- One of 16 lengths of a round pool's rim; it covers the wall's top edge, and bathers lean on it.
- Datum: the middle of the bay; x along it, y outward from the wall's inside face (3,657.5 mm radius), z from the tops of the end plates.
- Threaded holes for 5.5 mm screws: x = ±692.9, y = -35.6 and x = ±691.7, y = 14.6. The plates may stand up to 1.8 mm closer together.
- The wall's top rail lies under it at z = -1.5.
- The next lengths join at 22.5°; caps cover the joints. Their hooks lie at y = -95, z = -24.7, from 14 to 50 mm from each end. The caps lie on it at z = 2.3, and leave room out to y = 85 and down to z = -46.
- Load: 400 N anywhere on top.
- Bare arms touch it; sun and frost, -30 to 50 °C.
- 160,000 a year, on a roll-forming line.

A straight piece with square ends comes off the roll line finished, and the caps hide the wedges between neighbours. So the ledge is prepainted S320GD+Z275 strip, 0.8 mm thick, punched, formed and cut to 1,404 mm.

It is 179 mm wide. The inner edge drops 25 mm for the caps' hooks. The outer edge falls 45 mm in a nose of 55 mm radius, comfortable under an arm. Both long edges turn in by 8 mm, so no cut edge is felt. Five beads, 1.5 mm high, keep the flat top from waving; their roots have an 8 mm radius to spare the paint.

The screws sit in slots of 10 x 7 mm between the beads. That gives 2.25 mm either way, enough for the plates' movement or for 1.4 mm of expansion over 80 °C. Under a bather the ledge sinks 1.5 mm and then rests on the rail. It is no seat: weight on the inner edge alone strains it most.

CAD program (CadQuery, mm):

```python
"""Ledge: x and y as in the brief, but z from its own flat top, 0.8 mm above the tops of the end plates."""

import math
import cadquery as cq

BAYS = 16
BAY = 360 / BAYS
RADIUS = 3657.5  # inside of the wall
SHEET_HOLE = 7
LEDGE_SCREWS = [(27, 30), (38, 79)]
LEDGE_L, LEDGE_T = 1404, 0.8  # under a bather it sinks by a plate's thickness, and lies on the top rail
LEDGE_BACK, LEDGE_FRONT, BACK_DROP, NOSE_DROP = -95, 84, 25, 45
LEDGE_LIP, LEDGE_SLOT = 8, (10, SHEET_HOLE, 3)  # the screws' slots let the end plates stand closer together
NOSE_Y, NOSE_R, NOSE_ANGLE = 33, 55, 65
BEADS, BEAD_Y, BEAD_PITCH, BEAD_W, BEAD_H = 5, -73.5, 25, 6.5, 1.6
BEAD_ROOT = 8  # the beads rise gently out of the top, which spares the strip's paint
NEXT_LEDGE = (
    cq.Location((0, -RADIUS, 0))
    * cq.Location((0, 0, 0), (0, 0, 1), -BAY / 2)
    * cq.Location((0, RADIUS, 0))
)  # seen from the joint at its end, from which LEDGE_SCREWS are measured


def tan(degrees):
    return math.tan(math.radians(degrees))


def sheet_section(corners, t):
    """A formed sheet seen from its end: corners are (x, y, inside radius) in the middle of the sheet."""
    points = [cq.Vector(x, y) for x, y, *_ in corners]
    ways = [(q - p).normalized() for p, q in zip(points, points[1:])]

    def normal(way):
        return cq.Vector(-way.y, way.x)

    # points along the middle of the sheet, each with its normal; every bend has three
    middle = [(points[0], normal(ways[0]))]
    for corner, point, u, v in zip(corners[1:-1], points[1:-1], ways, ways[1:]):
        r = corner[2] + t / 2
        length = r * math.tan(u.getAngle(v) / 2)
        turn = math.copysign(r, u.cross(v).z)
        start, end = point - u * length, point + v * length
        n = normal((u + v).normalized())
        middle += [(start, normal(u)), (start + (normal(u) - n) * turn, n), (end, normal(v))]
    middle.append((points[-1], normal(ways[-1])))

    left = [(p + n * (t / 2)).toTuple()[:2] for p, n in middle]
    right = [(p - n * (t / 2)).toTuple()[:2] for p, n in reversed(middle)]

    section = cq.Workplane("YZ").moveTo(*left[0])
    for side in (left, right):
        if side is right:
            section = section.lineTo(*side[0])
        for i in range(1, len(side) - 1, 3):
            section = section.lineTo(*side[i]).threePointArc(side[i + 1], side[i + 2])
        section = section.lineTo(*side[-1])
    return section.close()


def ledge_section():
    t, m = LEDGE_T, LEDGE_T / 2
    back, front, apex = LEDGE_BACK + m, LEDGE_FRONT - m, NOSE_Y + (NOSE_R - m) * tan(NOSE_ANGLE / 2)
    beads = [(BEAD_Y + i * BEAD_PITCH + side * BEAD_W / 2, BEAD_H * (side == 0) - m, BEAD_ROOT if side else t) for i in range(BEADS) for side in (-1, 0, 1)]
    return [(back + LEDGE_LIP, m - BACK_DROP, t), (back, m - BACK_DROP, t), (back, -m, t), *beads,
            (apex, -m, NOSE_R - t), (front, -m - (front - apex) * tan(NOSE_ANGLE), t), (front, m - NOSE_DROP, t), (front - LEDGE_LIP, m - NOSE_DROP, t)]


def ledge_holes():
    seen = [(NEXT_LEDGE.inverse * cq.Location((x, y, 0))).toTuple()[0] for x, y in LEDGE_SCREWS]
    return [(side * p[0], p[1]) for p in seen for side in (1, -1)]


section, holes = sheet_section(ledge_section(), LEDGE_T), ledge_holes()
slot_l, slot_w, slot_r = LEDGE_SLOT
slots = (
    cq.Workplane("XY")
    .pushPoints(holes)
    .rect(slot_l, slot_w)
    .extrude(-LEDGE_T)
    .edges("|Z")
    .fillet(slot_r)
)
ledge = section.extrude(LEDGE_L / 2, both=True).cut(slots)

result = ledge
```
